Design the brace between a robot column's side wall and the sole plate under it.

- The side wall is 10 thick and 700 long, and rises 376 from the sole to the column's top.
- The sole is 20 thick and reaches 93 beyond the wall.
- The sole is held down along a line 43 outside the wall. M12 screw heads stand there, the nearest 60 from the column's end.
- Each side of the column pulls up on the sole with up to 7 kN when the robot leans out over the other side. The robot reaches more than 2 m, so tilt at the column's foot is magnified at the torch.
- Wall and sole are mild steel, joined by welding.
- Two braces a side, four a column: 400 a year.

The pull steps 48 sideways from the wall's middle to the hold-down line. That makes 7 kN × 48 mm = 340 N m a side. Left to the 10 wall it gives 340,000 / (700 × 10² / 6) = 29 MPa, which is safe but lets the wall flex, and the torch would show it.

A plate on edge takes this moment in its own plane. It is laser-cut from 15 thick S235 and welded along both straight edges. It runs the wall's full 376 height and 88 out along the sole, past the hold-down line and 5 short of the sole's edge.

The slope runs from 8 wide at the top to a 12 high toe. Blunt ends give the weld something to run round, where a sharp tip would burn away. The cut edges are broken 0.3.

The part in OpenSCAD (millimetres):

```openscad
// Pedestal gusset.

$fn = 96;

EDGE_BREAK = 0.3;  // on the cut edges of large plates and sections that a hand meets

DECK_Z = 315;
RISER = 100;
SOLE_Z = DECK_Z + RISER;
SOLE_T = 20;
CROWN_Z = 835;
CROWN_T = 25;
SKIM = 1;  // milled off a seat after welding
COLUMN_Z0 = SOLE_Z + SOLE_T;
COLUMN_Z1 = CROWN_Z + SKIM - CROWN_T;
GUSSET = [[0, 0], [88, 0], [88, 12], [8, COLUMN_Z1 - COLUMN_Z0], [0, COLUMN_Z1 - COLUMN_Z0]];
GUSSET_T = 15;

// A convex plate, centred on its thickness, with its cut edges chamfered on both sides.
module dressed_plate(points, thickness) {
    hull() {
        linear_extrude(height = thickness - 2 * EDGE_BREAK, center = true)
            polygon(points);
        linear_extrude(height = thickness, center = true)
            offset(delta = -EDGE_BREAK)
                polygon(points);
    }
}

module pedestal_gusset() {
    rotate([90, 0, 0])
        dressed_plate(GUSSET, GUSSET_T);
}

pedestal_gusset();
```
